A flat mica heating element, Ø88 and 1.5 thick, has to be held tightly against the underside of an aluminium block, because any spot that lifts off will overheat. Your part does the pressing.

The element has four Ø4.5 holes on a radius of 27, at 0°, 90°, 180° and 270° from its centre. M4 screws with spring washers pass through your part and the element into the block. The element's leads come down just outside its edge. The screws reach 12 mm under the head, and need about 7 in the block. The element gives 200 W and may reach 170 °C, while the block stays at 100 °C or less. Soft insulation lies against your other face.

The plate has to back the element over its whole face, so it takes the same Ø88 outline. It reaches 17 mm beyond the screws. At 3 mm thick it is eight times as stiff there as a 1.5 mm plate, and with the washer and element it still leaves 7 mm of screw in the block.

I choose 5052 aluminium: it evens out hot spots and grows at nearly the same rate as the block. Heated by 150 K, it moves about 0.1 mm at the screws, and the Ø4.5 holes give 0.25 mm all round an M4 screw.

A plain disc with four holes needs no tool, so it is laser cut. Tumbling then takes off the burrs, which could cut into the element.

CAD program (build123d, mm):

```python
"""Clamp plate."""

from math import cos, radians, sin
from build123d import *

def polar(radius, angles):
    return [(radius * cos(radians(a)), radius * sin(radians(a))) for a in angles]


M4_CLEAR = 4.5
HEATER_D = 88
CLAMP_T = 3
CLAMPS = polar(27, (0, 90, 180, 270))
UP = (Align.CENTER, Align.CENTER, Align.MIN)
thickness = CLAMP_T

with BuildPart() as plate:
    Cylinder(HEATER_D / 2, thickness, align=UP)
    with Locations(CLAMPS):
        Hole(M4_CLEAR / 2)

result = plate.part
```
